An upright sandwich panel in a satellite carries launch loads from deck to floor; this is one of its two equal faces. The panel is 1,158 mm long and 380 mm high. From the middle of its lower edge, as (along, up) in mm, bushes with 7.7 mm spigots pass through at (206, 50), (206, 190) and (206, 330). Inserts with 11.7 mm spigots sit at (±127.3, 62.7), (±127.3, 317.3) and (−300, 40). Cable bundles pass through 84 mm openings at (±380, 305). The panel takes 12.9 kN downward and 4.9 kN along its length. The face is bonded to an aluminium honeycomb and, all round its rim, to aluminium bars 12 mm wide, which bring in the load. It is earthed through these bars, the bushes and the inserts. Two panels a year need four faces.

The two faces do the panel's work, and the honeycomb between them keeps them from buckling, so they can be thin. We choose 0.5 mm sheet of 6061-T6.

The weakest level crosses the cable openings and the two upper insert holes, where 1,158 − 161 − 24 = 973 mm of each face remain. With two faces of 0.5 mm, 12.9 kN gives 13 MPa and the lengthwise 4.9 kN adds 5 MPa of shear. Each face weighs about 0.6 kg.

A laser cuts outline and holes in one go, which suits four pieces a year and keeps the holes true to each other. Holes of 8 and 12 mm leave 0.15 mm all round the spigots for adhesive. As the pattern runs right through the panel, one cut file serves all four faces. They are anodised for bonding, with the earthing spots masked.

The model, in FreeCAD:

```python
"""Partition skin. x runs along the panel from its middle; y runs up from a line 40 mm below its lower edge."""

import math
import FreeCAD as App
import Part
from FreeCAD import Vector


def both(*values):
    return sorted({side * v for v in values for side in (-1, 1)})


def circle(radius, count, start=0):
    turns = [math.radians(start + 360 * k / count) for k in range(count)]
    return [(radius * math.cos(t), radius * math.sin(t)) for t in turns]


HALF_Y = 599
WALL, FLOOR, SKIN = 20, 40, 0.5  # sandwich thicknesses
RADIATOR_H = 440
DECK_Z = RADIATOR_H - FLOOR / 2
IN_Y = HALF_Y - WALL
PLAIN_BUSH_D, FITTING_D = 8, 12  # holes in the skins
LOOM_D = 84
LOOM_Y = 380
LOOM_Z = 345
WHEEL_MOUNTS = circle(180, 4, 45)
WHEEL_Z = 230
BRACKET_Y = 206
BRACKET_ROWS = both(0, 140)
EARTH_RISE = 40
PARTITION_EARTH = (-300, FLOOR + EARTH_RISE)

cutouts = {
    PLAIN_BUSH_D: [(BRACKET_Y, WHEEL_Z + z) for z in BRACKET_ROWS],
    FITTING_D: [(x, WHEEL_Z + y) for x, y in WHEEL_MOUNTS] + [PARTITION_EARTH],
    LOOM_D: [(y, LOOM_Z) for y in both(LOOM_Y)],
}

sheet = Part.makeBox(2 * IN_Y, DECK_Z - FLOOR, SKIN, Vector(-IN_Y, FLOOR, 0))
sheet = sheet.cut([Part.makeCylinder(d / 2, SKIN + 2, Vector(x, y, -1))
                   for d, points in cutouts.items() for x, y in points])

result = sheet
Part.show(result)
```
